- What it does: anchors the lower end of a robot's cable conduit on top of the base and closes the hole around it.
- Conduit fitting: M32 thread, 53 mm flange above, 36 mm hexagon nut below. The conduit tugs on it as the arm swings.
- Base, measured from the conduit's axis: a 44 mm hole; M4 threads 10 mm in front and 8 mm behind, each 48 mm to both sides.
- Room: stop buffers begin 28.5 mm in front; the base ends 29 mm behind and 63 mm to each side.
- It is visible and gets wiped with cleaning agents.
- Yearly need: 1,000.

The fitting's nut ends up inside the base's hole, where no spanner can grip it. I therefore put the fitting on a separate plate: the nut is tightened on the bench, and the whole drops in. The nut is 41.6 mm across its corners and passes the 44 mm hole.

A flat plate of 2 mm DC01 steel, laser cut and powder coated, is enough. It measures 53 x 108 mm with 6 mm corners. Its width matches the fitting's flange and leaves 2 mm to the stop buffers. Its length brings the four 4.5 mm screw holes out to 48 mm, clear of the flange, so a key reaches them with the conduit in place. That wide spacing also resists the conduit's sideways tug. The centre hole is 32.4 mm.

The part in OpenSCAD (millimetres):

```openscad
// Conduit plate.

$fn = 96;

CLEAR_4 = 4.5;
SHEET = 2;  // the plate's thickness
CONDUIT_PLATE = [53, 108];
CORNER = 6;
FITTING_THREAD = 32;
CONDUIT_TAPS = [for (x = [-10, 8], side = [-1, 1]) [x, side * 48]];
eps = 0.01;

module rounded_rectangle(size, r) {
    offset(r = r)
        square([size.x - 2 * r, size.y - 2 * r], center = true);
}

// Cuts round holes through the sheet.
module round_holes(places, d) {
    for (p = places)
        translate([p.x, p.y, -eps])
            cylinder(d = d, h = SHEET + 2 * eps);
}

module conduit_plate() {
    difference() {
        linear_extrude(SHEET)
            rounded_rectangle(CONDUIT_PLATE, CORNER);
        round_holes(CONDUIT_TAPS, CLEAR_4);
        round_holes([[0, 0]], FITTING_THREAD + 0.4);
    }
}

conduit_plate();
```
